- Encloses a motor's resolver and its wiring, and carries the signal connector.
- Datum: the rear shield's joint face, z = 0, z to the rear; y points to the connector side.
- Rear shield: pilot Ø75.96, 5 high, with an O-ring of 1.5 cord on a Ø73.6 groove floor centred at z = 2.3; M4 threads 9.5 deep at (-26, 43) and its quarter turns.
- Connector: base 28 square on a face at y = 48, centred at x = 13, z = 18.5; four M3 × 8 screws on a 22.6 square, 3.5 of it in the base; seal of 22 bore round the lead hole; the connector's tail, Ø20.6, turns in that hole, 1.5 deep.
- Contents, loose leads apart: within radius 34, back to z = 32.5.
- End cover: M4 screws at (-5, 42.4) and its quarter turns, reaching 7.7 mm in; centring lip Ø74, 3 deep; a 1 mm rubber gasket on the rear face, pressed to 0.8.
- Outline: 96 square with 18 mm corner notches; length up to 36.
- A hand turns the connector with about 2 Nm. IP64, about 105 °C.
- 20,000 a year.

Three sealed joints meet in this piece: pilot, connector and cover. A die casting in A380 gives the room, bosses and pockets in one shot. Only the joints, holes and threads are then machined.

- It is 33.2 mm long. The connector's base ends at z = 32.5, so its pad just fits.
- The bore is 76 mm with a lead-in chamfer. The O-ring sits in a 1.2 mm gap, a squeeze of 20%.
- The room has a 41 mm radius, with bays between the screws to thin the walls.
- Behind the pad the wall is 7 mm. The M3 threads are 5.3 deep and end blind, so water cannot follow the screws. The lead hole is 21 mm, inside the seal.
- The M4 × 30 housing screws sit at z = 22 in open pockets in the lobes and engage 8 mm in the shield.
- Four bosses take the cover's M4 threads, 9 deep. Their inner sides centre its lip only to about 0.6 mm; the screws hold the cover closer.

The part in FreeCAD (millimetres):

```python
"""Resolver housing.

Z runs to the rear from the motor's flange face: the rear shield's joint face, the brief's z = 0, lies at SHIELD_Z1 = 118 here.
"""

import FreeCAD as App
import Part
from FreeCAD import Vector
from math import acos, asin, cos, degrees, radians, sin, tan

FRAME = 96
HALF = FRAME / 2
LOBE = 30                       # half the width of a side, between the corner notches
LOBE_R, NOTCH_R = 2.5, 5.5      # the notch clears the head of an M6 mounting screw
SHIELD_Z1 = 118
HOUSING_Z1 = 151.2
DRAFT = 1
CORE_DRAFT = 2
STOCK = 0.5
BAY_R = 44
PAD_WALL_R = 41
HOUSING_BAY = (-26, 17)
ALL_SIDES = (0, 90, 180, 270)
WEB = 4
FAR = 70                        # a cutter's reach, past the corners
PITCH = {3: 0.5, 4: 0.7, 5: 0.8, 6: 1}
CLEARANCE = {3: 3.4, 4: 4.5, 5: 5.5}


def pinwheel(x, y):
    """A place in the top side, and the same place in the other three."""
    return [(x, y), (-y, x), (-x, -y), (y, -x)]


LUGS = pinwheel(-26, 43)
LUG_SEAT = 140
POCKET_IN, POCKET_FLOOR = 5.5, 37  # a head's pocket: beside the screw, and from the axis
COVER_SCREWS = pinwheel(-5, 42.4)
COVER_TAP = 9
PILOT_D = 76
HOUSING_ROOM_R, HOUSING_RING, COVER_BOSS_R = 41, 6, 5
SIGNAL_AT = (13, 136.5)
BASE_HOLES = 22.6
BASE_SEAT = 3.5
BASE_SCREW_L = 8
PAD_HALF, PAD_HOLE, PAD_DEPTH = 15, 21, 20
PAD_TAP = BASE_SCREW_L - BASE_SEAT + 0.8
PAD_SCREWS = [(a * BASE_HOLES / 2, b * BASE_HOLES / 2) for a in (-1, 1) for b in (-1, 1)]


def section(*points):
    """Half a section through the Z axis, from (radius, z) points."""
    corners = [Vector(r, 0, z) for r, z in points]
    return Part.Face(Part.makePolygon(corners + corners[:1]))


def turned(corners, side):
    """Corners of the right side, turned about the Z axis to another side."""
    c, s = round(cos(radians(side))), round(sin(radians(side)))
    places = []
    for x, y, *arc in corners:
        if arc:
            r, a, b = arc
            arc = [r, a + side, b + side]
        places.append((x * c - y * s, x * s + y * c, *arc))
    return places


def outline(z, corners):
    """A closed wire through sharp corners (x, y) and arcs (centre x, centre y, radius, first angle, last angle)."""
    pieces = []
    for x, y, *arc in corners:
        if arc:
            r, a, b = arc
            pieces.append([Vector(x + r * cos(radians(t)), y + r * sin(radians(t)), z) for t in (a, (a + b) / 2, b)])
        else:
            pieces.append([Vector(x, y, z)])
    edges = []
    for piece, following in zip(pieces, pieces[1:] + pieces[:1]):
        if len(piece) == 3:
            edges.append(Part.Arc(*piece).toShape())
        if piece[-1].distanceToPoint(following[0]) > 1e-6:
            edges.append(Part.LineSegment(piece[-1], following[0]).toShape())
    return Part.Wire(edges)


def body_outline(z, inset=0):
    """The square with a notch in each corner, and the connector pad with its stock on the top side."""
    notch = LOBE + NOTCH_R
    pad_y, pad_x = HALF + 0.9 - inset, SIGNAL_AT[0] - PAD_HALF + inset
    corners = []
    for side in ALL_SIDES:
        places = [(notch, -notch, NOTCH_R + inset, 180, 90)]
        if side == 90:
            places += [(pad_y, inset - LOBE), (pad_y, -pad_x), (HALF - inset, -pad_x)]
        else:
            places.append((HALF - LOBE_R, LOBE_R - LOBE, LOBE_R - inset, -90, 0))
        places.append((HALF - LOBE_R, LOBE - LOBE_R, LOBE_R - inset, 0, 90))
        corners += turned(places, side)
    return outline(z, corners)


def room_outline(z, inset=0):
    """A round room with a bay behind each side; behind a connector's pad the wall stays thick."""
    r, fillet = HOUSING_ROOM_R + 0.01, 2.2
    a, b = HOUSING_BAY
    boss_x, boss_y = COVER_SCREWS[3]
    low = degrees(asin((a - fillet) / (r + fillet)))
    high = degrees(asin((b + fillet) / (r + fillet)))
    corners = []
    for side in ALL_SIDES:
        x = (PAD_WALL_R if side == 90 else BAY_R) - fillet
        reach = COVER_BOSS_R + fillet
        t = degrees(acos((boss_x - x) / reach))
        dy = reach * sin(radians(t))
        corners += turned([
            ((r + fillet) * cos(radians(low)), a - fillet, fillet + inset, low + 180, 90),
            (x, a + fillet, fillet - inset, -90, 0),
            (x, boss_y - dy, fillet - inset, 0, t),
            (boss_x, boss_y, COVER_BOSS_R + inset, 180 + t, 180 - t),
            (x, boss_y + dy, fillet - inset, -t, 0),
            (x, b - fillet, fillet - inset, 0, 90),
            ((r + fillet) * cos(radians(high)), b + fillet, fillet + inset, -90, high - 180),
            (0, 0, r - inset, high, low + 90),
        ], side)
    return outline(z, corners)


def core(mouth_z, end_z, r=0.8):
    """Die steel that enters from the rear, with draft and a rounded end."""
    inset = (mouth_z - end_z) * tan(radians(CORE_DRAFT))
    steel = Part.makeLoft([room_outline(end_z, inset), room_outline(mouth_z)], True, True)
    return steel.makeFillet(r, [e for e in steel.Edges if abs(e.CenterOfMass.z - end_z) < 0.01])


def head_pockets(places, seat, end):
    """Open pockets for screw heads, cut into the lobes from the rear."""
    pockets = []
    grow = (end - seat) * tan(radians(CORE_DRAFT))
    h = 8 + grow - 4.5
    for x, y in places:
        u, v = (abs(x) - POCKET_IN, POCKET_FLOOR) if abs(y) > abs(x) else (POCKET_FLOOR, abs(y) - POCKET_IN)
        cx, cy = (u + 8) * x / abs(x), (v + 8) * y / abs(y)
        wires = []
        for z, r in ((seat, 4.5 - grow), (end, 4.5)):
            wires.append(outline(z, [
                (cx + h, cy - h, r, -90, 0),
                (cx + h, cy + h, r, 0, 90),
                (cx - h, cy + h, r, 90, 180),
                (cx - h, cy - h, r, 180, 270),
            ]))
        pockets.append(Part.makeLoft(wires, True, True))
    return pockets


def core_pin(d, depth, draft=1.5):
    """A tapered pin from z = 0 down."""
    pin = Part.makeCone(d / 2, d / 2 - depth * tan(radians(draft)), depth, Vector(0, 0, 0), Vector(0, 0, -1))
    return pin.makeFillet(0.5, [e for e in pin.Edges if abs(e.CenterOfMass.z + depth) < 0.01])


def tap_drill_depth(d, depth):
    return depth + 1.5 * PITCH[d] + 0.1


def tapped_hole(d, depth, point=140):
    """A blind thread from z = 0 down, with the tap drill's run-on and point."""
    r, drilled = (d - PITCH[d]) / 2, tap_drill_depth(d, depth)
    profile = section((0, 0), (d / 2, 0), (d / 2, -depth), (r, -depth), (r, -drilled), (0, -drilled - r * tan(radians(90 - point / 2))))
    return profile.revolve(Vector(0, 0, 0), Vector(0, 0, 1), 360)


def from_rear(places, z):
    return [App.Placement(Vector(x, y, z), App.Rotation()) for x, y in places]


def from_front(places, z):
    return [App.Placement(Vector(x, y, z), App.Rotation(Vector(1, 0, 0), 180)) for x, y in places]


def placed(shape, placements):
    """A copy of the shape at each placement."""
    return [shape.transformed(at.toMatrix()) for at in placements]


def pad_plane(at):
    """On a connector's pad: x across the motor, z out of the face."""
    return App.Placement(Vector(at[0], HALF, at[1]), App.Rotation(Vector(1, 0, 0), -90))


def pad_cutter(at, z0, z1):
    """What the mill takes from a pad: its stock, the lead hole and four M3 threads."""
    stock = Part.makeBox(FRAME, 2, z1 - z0 + 2, Vector(-HALF, HALF, z0 - 1))
    hole = Part.makeCylinder(PAD_HOLE / 2, PAD_DEPTH, Vector(at[0], HALF, at[1]), Vector(0, -1, 0))
    screws = [pad_plane(at) * App.Placement(Vector(x, y, 0), App.Rotation()) for x, y in PAD_SCREWS]
    return [stock, hole] + placed(tapped_hole(3, PAD_TAP, point=180), screws)


def resolver_housing_casting():
    front, back, floor, ring_z, bore = SHIELD_Z1 - STOCK, HOUSING_Z1 + STOCK, SHIELD_Z1 + WEB, SHIELD_Z1 + HOUSING_RING, PILOT_D / 2 - STOCK
    p = Part.makeLoft([body_outline(front), body_outline(back, (back - front) * tan(radians(DRAFT)))], True, True)
    for pocket in head_pockets(LUGS, LUG_SEAT, back):
        p = p.cut(pocket)
    # room for the resolver and its leads, behind a ring that takes the pilot
    p = p.cut(core(back, floor))
    p = p.fuse(Part.makeCone(bore + 4, bore + 3.2, ring_z - floor + 1, Vector(0, 0, floor - 1)))
    p = p.cut(Part.makeCone(bore, bore - 0.3, ring_z - front, Vector(0, 0, front)))
    # cored leads for the screws, and cored bosses
    for places, size, depth in ((LUGS, 4.1, 19), (COVER_SCREWS, 4.5, 18)):
        for pin in placed(core_pin(size, depth), from_front(places, front)):
            p = p.cut(pin)
    for pin in placed(core_pin(2.9, 9), from_rear(COVER_SCREWS, back)):
        p = p.cut(pin)
    return p


bore, floor = PILOT_D / 2, SHIELD_Z1 + HOUSING_RING + 1
housing = resolver_housing_casting()
# both faces, and the bore with a lead-in for the O-ring
facing = section((0, SHIELD_Z1 - 2), (FAR, SHIELD_Z1 - 2), (FAR, SHIELD_Z1), (bore + 0.4, SHIELD_Z1), (bore, SHIELD_Z1 + 1), (bore, floor), (0, floor))
housing = housing.cut(facing.revolve(Vector(0, 0, 0), Vector(0, 0, 1), 360))
housing = housing.cut(Part.makeBox(2 * FAR, 2 * FAR, 10, Vector(-FAR, -FAR, HOUSING_Z1)))
for cutter in pad_cutter(SIGNAL_AT, SHIELD_Z1, HOUSING_Z1):
    housing = housing.cut(cutter)
for x, y in LUGS:
    housing = housing.cut(Part.makeCylinder(CLEARANCE[4] / 2, LUG_SEAT - SHIELD_Z1, Vector(x, y, SHIELD_Z1)))
for hole in placed(tapped_hole(4, COVER_TAP), from_rear(COVER_SCREWS, HOUSING_Z1)):
    housing = housing.cut(hole)

result = housing
Part.show(result)
```
